- Purpose: cover the air inlet at the back of a rack controller, hold its filter mat and keep fingers away from the fan.
- Datum: the fan's axis, on the rear panel's outer face.
- Posts: four, with M3 threads, at ±33.75 mm across and ±23.5 mm up and down. Their ends stand 2.5 mm off the panel.
- Mat: 77 × 60 mm, 3 mm thick when free. It hangs on the posts and has to be pressed to 2.5 mm.
- Fan: bore 57 mm, hub 26 mm, drawing about 10 m³/h inwards. Two upright webs of the rear panel, 2 mm wide and 9.5 mm either side of the axis, cross the bore.
- Room: connectors and panel edges leave ±43 mm across and ±35 mm up and down.
- Service: the user takes it off from outside to change the mat.
- Protection IP20: no opening may pass a 12 mm finger.
- Dusty room air, 5 to 40 °C.
- Quantity: 400 a year.

A flat plate resting on the four posts presses the mat from 3 to 2.5 mm by itself, so nothing needs bending. It is laser cut from 1.5 mm aluminium 5052-H32; 48 slots at 400 a year do not justify a punch tool.

The plate is 81 × 61 mm and so covers the mat's edges on all sides. Four 3.4 mm holes match the posts. The corners are cut off by 3 mm because the plate is handled at every mat change.

Each slot is 3 × 10 mm, far too narrow for a finger. Together they open 48 × 3 × 10 = 1,440 mm², so 10 m³/h passes at 0.00278 / 0.00144 = 1.9 m/s. Webs of 1.75 mm in both directions press the mat evenly. The air pulls it the same way, towards the fan, and there the rear panel's two webs hold it back.

Slots are left out where they would do little: four in the middle, in front of the fan's hub, and two at each corner, which would lie almost wholly outside the 57 mm bore.

CAD program (FreeCAD, mm):

```python
"""Grille.

The origin is on the fan's axis, on the face that rests on the posts: 2.5 mm
outside the rear panel's outer face. x runs across, y up and z outwards.
"""

import FreeCAD as App
import Part
from FreeCAD import Vector

SHEET = 1.5
CLEAR = {3: 3.4, 4: 4.5, 6: 6.6}


def grid(dx, dy, at=(0, 0)):
    return [(at[0] + i * dx / 2, at[1] + j * dy / 2) for i in (-1, 1) for j in (-1, 1)]


GRILLE = (81, 61)
GRILLE_PITCH = (67.5, 47)
GRILLE_SLOT = (3, 10)
SLOT_PITCH = (4.75, 11.75)


def block(size):
    """Sheet-thick block centred on the origin in x and y."""
    return Part.makeBox(size[0], size[1], SHEET, Vector(-size[0] / 2, -size[1] / 2, 0))


def upright(shape):
    """Vertical edges of a block."""
    return [e for e in shape.Edges if e.BoundBox.ZLength > SHEET / 2]


def holes(points, d):
    """Cutters for round holes."""
    return [Part.makeCylinder(d / 2, SHEET, Vector(x, y, 0)) for x, y in points]


def window(points, size, r):
    """Cutters for round-cornered openings."""
    cutter = block(size)
    cutter = cutter.makeFillet(r, upright(cutter))
    return [cutter.translated(Vector(x, y, 0)) for x, y in points]


slots = [((i - 5.5) * SLOT_PITCH[0], j * SLOT_PITCH[1]) for j in range(-2, 3) for i in range(12)
         if not (j == 0 and 4 <= i <= 7 or abs(j) == 2 and not 2 <= i <= 9)]
plate = block(GRILLE)
plate = plate.makeChamfer(3, upright(plate))
cutters = window(slots, GRILLE_SLOT, 0.3) + holes(grid(*GRILLE_PITCH), CLEAR[3])

result = plate.cut(cutters)
Part.show(result)
```
